- Closes the top and rear of a gantry's left end housing, and carries that end of the beam.
- Datum: x outboard from the housing's middle, y rearward from the beam's front face, z up from the table ledge, in mm.
- Side plates 112.2 apart are welded along it; the inner one is cut away for the beam, behind y −1.5 and above z 293.9. Outer faces: rear y 86, top z 400, then a 42° slope down from y −118. The rear starts on a deck at z 194.8.
- Beam: hangs beneath on four M8 bolts at x −45.1 and 10.9, y 18.1 and 58.1. Load 400 N.
- Rear wall: M12 switch (0, 215); 20 mm grommet hole (0, 255); M6 threads at (−31.1, 349), (16.9, 349), (39.9, 215), (39.9, 243) and (39.9, 275).
- Motor cover: two M4 threads at x ±42, 10 down the slope.
- 40 a year.

Rear, top and slope are three flat walls in a row, so one laser-cut strip with two folds makes them all and saves two welds across the housing.

The beam's pull is the main load. The inner plate is cut away where the beam enters, so there the sheet's edge is free. It spans 87.5 mm, from the sheet in front of the beam, which both plates hold, to the rear wall. I take it as simply supported at both, with 400 N in the middle, and count only its inner half, 56 mm wide. The moment is 400 × 87.5/4 = 8,750 N mm. At 3.04 mm the section modulus is 86 mm³, so the stress is about 101 MPa, under half of the 235 MPa at which S235 steel yields.

That sheet is too thin for good M4 and M6 threads, so those places get holes of 5.4 and 8.7 mm for self-clinching nuts. The beam bolts pass 9 mm holes, which leave half a millimetre each way to square the housing before tightening. The slope ends in a 28 mm lip, long enough for the cover's two screws. The bends have an inside radius of one thickness.

The part in build123d (millimetres):

```python
"""Left housing top. In the result x runs inboard, opposite to the brief's x; y and z are the brief's."""

import math
from build123d import *

GA11 = 3.04
PLATE = 4.76
CLEAR = {4: 4.5, 5: 5.5, 6: 6.6, 8: 9}  # clearance holes
CLINCH_HOLE = {4: 5.4, 6: 8.7}  # for self-clinching nuts, where sheet holds too little thread
SPAN = 736  # from the middle to a housing's inner face
TOP = 400  # top of the housings
TUBE_W = 76.2
BEAM_BOLTS = [(x, TUBE_W / 2 + y) for x in (750, 806) for y in (-20, 20)]
OUTER = 856
INSIDE = (SPAN + GA11, OUTER - PLATE)
ROOM, MID = INSIDE[1] - INSIDE[0], sum(INSIDE) / 2
REAR, FRONT, BROW, CHIN = 86, -195, -118, 330  # the slope runs from (BROW, TOP) to (FRONT, CHIN)
SLOPE = math.degrees(math.atan2(TOP - CHIN, BROW - FRONT))
LIP, COVER_SCREW_AT, COVER_SCREW_X = 28, 10, 42
DECK_Z = 190
DECK_TOP = DECK_Z + PLATE
SWITCH_Z = 215
SWITCH_HOLE = 12.2
TRIM_Z = 349
TRIM_X = (764, 812)
GROMMET_Z, GROMMET_HOLE = 255, 20
TOW_BOLTS = [(835, 215), (835, 243)]  # both housings have the holes
EARTH_STUD = (835, 275)
REAR_NUTS = [(x, TRIM_Z) for x in TRIM_X] + TOW_BOLTS + [EARTH_STUD]


def polar(r, angle, centre=(0, 0)):
    return centre[0] + r * math.cos(math.radians(angle)), centre[1] + r * math.sin(math.radians(angle))


def outline(points, radius=0):
    """A polygon with rounded corners; a third number in a point is that corner's own radius."""
    area = sum(a[0] * b[1] - a[1] * b[0] for a, b in zip(points, points[1:] + points[:1]))
    with BuildSketch() as shape:
        Polygon(*[p[:2] for p in (points if area > 0 else points[::-1])], align=None)
        for p in points:
            if r := p[2] if len(p) > 2 else radius:
                fillet(shape.vertices().sort_by_distance((*p[:2], 0))[0], r)
    return shape.sketch


def bent(points, t):
    """Section of sheet of thickness t, left of a line through the points; bends have an inside radius of t."""
    pts = [Vector(p) for p in points]
    ways = [(b - a).normalized() for a, b in zip(pts, pts[1:])]
    near, far = [], []
    for p, a, b in zip(pts, ways[:1] + ways, ways + ways[-1:]):
        turn = a.cross(b).Z
        q = p + Vector(-a.Y - b.Y, a.X + b.X) * (t / (1 + a.dot(b)))
        inner, outer = (t, 2 * t) if abs(turn) > 0.01 else (0, 0)
        near.append((p.X, p.Y, outer if turn > 0 else inner))
        far.append((q.X, q.Y, inner if turn > 0 else outer))
    return outline(near + far[::-1])


def front_plane(y):
    """Sketches in (x, z), extruded toward -y."""
    return Plane.XZ.offset(-y)


def spot(x, y, z, up):
    """A place whose z axis points along up."""
    return Plane((x, y, z), z_dir=up).location


def on_slope(along, above=0):
    return polar(above, 90 + SLOPE, polar(along, 180 + SLOPE, (BROW, TOP)))


SLOPE_UP, SLOPE_DOWN = ((0, *polar(k, 90 + SLOPE)) for k in (1, -1))


def make_right_housing_top():
    with BuildPart() as top:
        extrude(Plane.YZ * bent([(REAR, DECK_TOP), (REAR, TOP), (BROW, TOP), on_slope(LIP)], GA11), amount=ROOM / 2, both=True)
        with Locations(*[(x - MID, y, TOP) for x, y in BEAM_BOLTS]):
            Hole(CLEAR[8] / 2, GA11)
        with Locations(*[spot(k * COVER_SCREW_X, *on_slope(COVER_SCREW_AT), SLOPE_UP) for k in (-1, 1)]):
            Hole(CLINCH_HOLE[4] / 2, GA11)
        with BuildSketch(front_plane(REAR)):
            with Locations((0, SWITCH_Z)):
                Circle(SWITCH_HOLE / 2)
            with Locations((0, GROMMET_Z)):
                Circle(GROMMET_HOLE / 2)
            with Locations(*[(x - MID, z) for x, z in REAR_NUTS]):
                Circle(CLINCH_HOLE[6] / 2)
        extrude(amount=GA11, mode=Mode.SUBTRACT)
    return top.part


result = mirror(make_right_housing_top(), Plane.YZ)
```
